A small condenser has eight tube rows, and we want them made in pairs: one piece goes through two neighbouring rows and turns back at the right. Each condenser takes four, so 8,000 a year.

The rows are 25.4 mm apart. Each passes 41 aluminium fins with collars of 9.47 mm bore, and 9.5 mm holes in two steel walls whose outer faces are at x ±66.5 from the middle. The piece is pushed in from the right and must end up tight in fins and walls.

At the left, copper tubes of 8 mm outside diameter plug 6 mm into its ends and are brazed there. They reach in as far as x -74.5. Steel, fins and a foam seal must be spared the flame. The cabinet's right wall is at x 101.3. R134a inside reaches 16 bar, and the condenser gives off about 400 W.

Bending one tube back on itself saves the two brazed joints that a separate bend would need at that end. Copper carries heat well, brazes easily and, when annealed, can be expanded into the fins.

The tube is 9.5 mm outside after expanding, 0.03 mm more than the collars' bore, so it grips them. With a 0.7 mm wall its bore is 8.1 mm, which takes an 8 mm tube with a thin gap for brazing alloy. At 16 bar the wall sees 1.6 × 9.5 / 1.4 = 11 MPa.

The row pitch sets the bend at 12.7 mm radius, only 1.3 diameters, so soft tube is bent over a mandrel. The bend starts 1.8 mm outside the right wall, which leaves straight tube through both walls and all the fins. It ends 15.5 mm short of the cabinet.

At the left the ends stand 14 mm outside the wall, so the torch has room clear of the fins.

The model, in CadQuery:

```python
"""Hairpin. Of soft annealed tube, bent over a mandrel."""

import cadquery as cq

BIG_D = 9.5
BIG_WALL = 0.7
ROW_PITCH = 25.4
SHROUD_W = 133
HAIRPIN_X = -SHROUD_W / 2 - 14
BEND_X = 81
d = BIG_D
wall = BIG_WALL
radius = ROW_PITCH / 2

path = (
    cq.Workplane("XZ")
    .moveTo(HAIRPIN_X, 0)
    .lineTo(BEND_X - radius, 0)
    .tangentArcPoint((BEND_X, radius), relative=False)
    .tangentArcPoint((BEND_X - radius, ROW_PITCH), relative=False)
    .lineTo(HAIRPIN_X, ROW_PITCH)
    .wire()
)

result = (
    cq.Workplane("YZ", origin=(HAIRPIN_X, 0, 0))
    .circle(d / 2)
    .circle(d / 2 - wall)
    .sweep(path, clean=False)
)
```
